A bar clamp's screw needs a cross handle that slides through its head, so that it can be spun centred and then pushed to one side for leverage. It must not fall out.

The screw's axis is the datum. The head is 16 mm across with a 9.3 mm cross hole. Full clamping force takes 18 N m, which a user should reach with 200 N. A hard pull is 250 N at the far end, and that should not bend the handle.

The clamp's rail runs parallel to the screw, its near edge 120 mm from the axis, and the handle must turn past it even when pushed fully through. With the screw fully forward, the handle's centreline is 12 mm behind the boss. Weld spatter and hot work are common. We make 20,000 clamps a year with one handle each.

Reaching 18 N m with 200 N takes a lever of at least 90 mm, and the rail limits the far end to less than 120 mm. A bar 122 mm long, pushed through to its knob, gives a lever of 100 mm and reaches 105 mm from the axis. The hand force is then 180 N.

The bar is 9 mm thick and slides in the 9.3 mm hole with 0.3 mm of play. At 250 N the bending at the head's surface is 250 × 92 / 71.6, about 320 MPa. Drawn 23MnB4 wire takes that without heat treatment, and steel stands the spatter.

Both ends are upset to knobs 12 mm across and 9.5 mm long, which cannot pass the hole. Each uses about 1.7 diameters of wire, a modest amount to upset. One is cold-headed first; the other is formed once the bar is through the screw. Their 3 mm rounded edges are easy on the hand, and they clear the boss by 6 mm.

The model, in OpenSCAD:

```openscad
// T-bar. With both ends upset. Origin: its middle.

$fn = 96;

BAR_D = 9;
BAR_L = 122;
KNOB_D = 12;
KNOB_L = 9.5;
KNOB_R = 3;

module knob() {
    rotate_extrude()
        intersection() {
            offset(r = KNOB_R) offset(delta = -KNOB_R)
                square([KNOB_D, KNOB_L], center = true);
            translate([0, -KNOB_L])
                square([KNOB_D, 2 * KNOB_L]);
        }
}

module bar() {
    union() {
        cylinder(h = BAR_L - KNOB_L, d = BAR_D, center = true);
        for (z = [(BAR_L - KNOB_L) / 2, (KNOB_L - BAR_L) / 2])
            translate([0, 0, z])
                knob();
    }
}

bar();
```
